- Middle layer of a small carriage that a flying dart tows through a toy gun; every gram slows the dart.
- Datum: X from the carriage's rear end, Y from its centreline.
- It slides in a channel 6 mm wide, from Y −11.5 to Y 10.
- A side bar, 66 mm long and 14.4 mm high, is glued to each face. A 5 mm dowel crosses all three at (55, 0).
- The 0.6 mm tether enters from the front at Y −5.5 and is laced through holes in the bars at (43, 0) and (31, 0).
- A sprung claw below holds the cocked carriage against 10 N. It stands up to Y −7.5, is 3 mm long at its tip, and its face leans back 13 degrees. Held, its tip is at X 27.5. The carriage has to press it down while moving backward.
- A rubber pad, 6 mm thick and 10 mm high, goes on the front and ends at X 70.
- 200 a year; finest router bit 2 mm.

Low mass and a sound hook matter here, so I rout it from plywood faced to 5.5 mm. It is 20.5 mm high, with 0.5 mm of play above and below. Being taller than the side bars, it can keep the carriage in the channel.

The rear underside is a ramp, 4.5 mm high over 21 mm. That is 12 degrees, gentle enough to push the claw down by hand. Ahead of it a notch takes the claw 3.5 mm deep, with a face at the claw's own 13 degrees so that they bear flat. The notch is 13 mm long, so the claw drops in freely.

A window 46 × 9.9 mm takes out about 1.6 g and gives the tether room for its lacing. It leaves 2.5 mm of wood above the notch. A groove 2 mm wide and half the thickness deep leads the line from the front into the window. The runner ends at X 64, so the pad sits 2 mm deep between the bars.

The part in OpenSCAD (millimetres):

```openscad
// Carriage runner.
//
// X runs from the carriage's rear end, but Y from the gun's top edge: the carriage's centreline is at Y -23.
// UPPER_REAR and CLAW_X are measured from the gun's tail.

$fn = 96;
eps = 0.01;

PLY = 6;
THIN = PLY - 0.5;  // faced down from the same sheet as the layer with the channel, and waxed
INSIDE_R = 1.6;  // inside corners, for a 3 mm router bit
DOWEL_PLAY = 0.1;  // stock dowels go into holes one drill size up, with room for glue
LINE_GROOVE = 2;
UPPER_Y = -23;
UPPER_REAR = 54;
// the channel is taller than the side bars, and so is the runner, which keeps the carriage captive
CHANNEL_TOP = -13;
CHANNEL_BOTTOM = -34.5;
LINE_Y = -28.5;  // the tether runs straight along the slot and out of the nose
CLAW_X = 83;
CLAW_Y = -30.5;
CLAW_LEAN = 13;
CLAW_TIP_R = 0.5;
CARRIAGE_L = 66;
RUNNER_PLAY = 0.5;
CARRIAGE_DOWEL_D = 5;
CARRIAGE_DOWEL_X = 55;
CARRIAGE_PITCH = 12;
HOLLOW_REAR = 3;
HOLLOW_FRONT = 49;
HOLLOW_R = 3.2;
CARRIAGE_RIM = 2.5;
OVERTRAVEL = 1.5;  // past the claw
RAMP_L = 21;  // presses the claw down while cocking, at 12 degrees
RAMP_H = 4.5;
NOTCH_TOP = -28.4;  // takes the claw, which catches 3.5 deep
NOTCH_L = 13;
PAD_T = 6;
PAD_PROUD = 4;

CARRIAGE_DOWEL = [CARRIAGE_DOWEL_X, UPPER_Y];
TETHER_HOLES = [for (k = [1, 2]) [CARRIAGE_DOWEL_X - k * CARRIAGE_PITCH, UPPER_Y]];
CARRIAGE_GROOVE = [[CARRIAGE_L + 2, LINE_Y], [CARRIAGE_DOWEL_X - 2, LINE_Y], TETHER_HOLES[0]];
COCKED = UPPER_REAR + OVERTRAVEL;

function unit(v) = v / norm(v);

// Points of the arc that rounds corner p between its neighbours a and b.
function rounded(a, p, b, r) =
    let (
        u = unit(a - p),
        v = unit(b - p),
        half = acos(u * v) / 2,
        centre = p + unit(u + v) * r / sin(half),
        start = p + u * r / tan(half) - centre,
        from = atan2(start[1], start[0]),
        turn = sign(u[1] * v[0] - u[0] * v[1]) * (180 - 2 * half),
        steps = ceil($fn * abs(turn) / 360)
    )
    [for (i = [0 : steps])
        let (angle = from + turn * i / steps)
        centre + r * [cos(angle), sin(angle)]];

// A face from [x, y, radius] corners; a radius of 0 leaves the corner sharp.
module outline(corners) {
    n = len(corners);
    xy = [for (c = corners) [c[0], c[1]]];
    polygon([for (i = [0 : n - 1])
        each corners[i][2] > 0
            ? rounded(xy[(i + n - 1) % n], xy[i], xy[(i + 1) % n], corners[i][2])
            : [xy[i]]]);
}

// X of the claw's face at a height.
function on_claw(y) = CLAW_X + (CLAW_Y - y) * tan(CLAW_LEAN);

// The outline of a groove along straight runs.
module track(points, width) {
    for (i = [0 : len(points) - 2])
        hull()
            for (p = [points[i], points[i + 1]])
                translate(p) circle(d = width);
}

module hollow(top, bottom) {
    translate([(HOLLOW_REAR + HOLLOW_FRONT) / 2, (top + bottom) / 2])
        offset(r = HOLLOW_R)
            offset(delta = -HOLLOW_R)
                square([HOLLOW_FRONT - HOLLOW_REAR, top - bottom - 2 * CARRIAGE_RIM], center = true);
}

module carriage_runner_profile() {
    top = CHANNEL_TOP - RUNNER_PLAY;
    bottom = CHANNEL_BOTTOM + RUNNER_PLAY;
    front = CARRIAGE_L + PAD_PROUD - PAD_T;
    tooth = on_claw(bottom) - COCKED;
    root = on_claw(NOTCH_TOP) - COCKED;
    difference() {
        outline([
            [0, top, 2],
            [0, bottom + RAMP_H, 1],
            [RAMP_L, bottom, 10],
            [tooth, bottom, CLAW_TIP_R],
            [root, NOTCH_TOP, INSIDE_R],
            [root + NOTCH_L, NOTCH_TOP, 3],
            [root + NOTCH_L + RAMP_H, bottom + 1, 3],
            [front, bottom + 1, 2],
            [front, top, 2]
        ]);
        hollow(top, NOTCH_TOP);
    }
}

module runner() {
    difference() {
        linear_extrude(THIN) carriage_runner_profile();
        translate([CARRIAGE_DOWEL[0], CARRIAGE_DOWEL[1], -eps])
            cylinder(d = CARRIAGE_DOWEL_D + DOWEL_PLAY, h = THIN + 2 * eps);
        translate([0, 0, THIN / 2])
            linear_extrude(THIN / 2 + eps) track(CARRIAGE_GROOVE, LINE_GROOVE);
    }
}

runner();
```
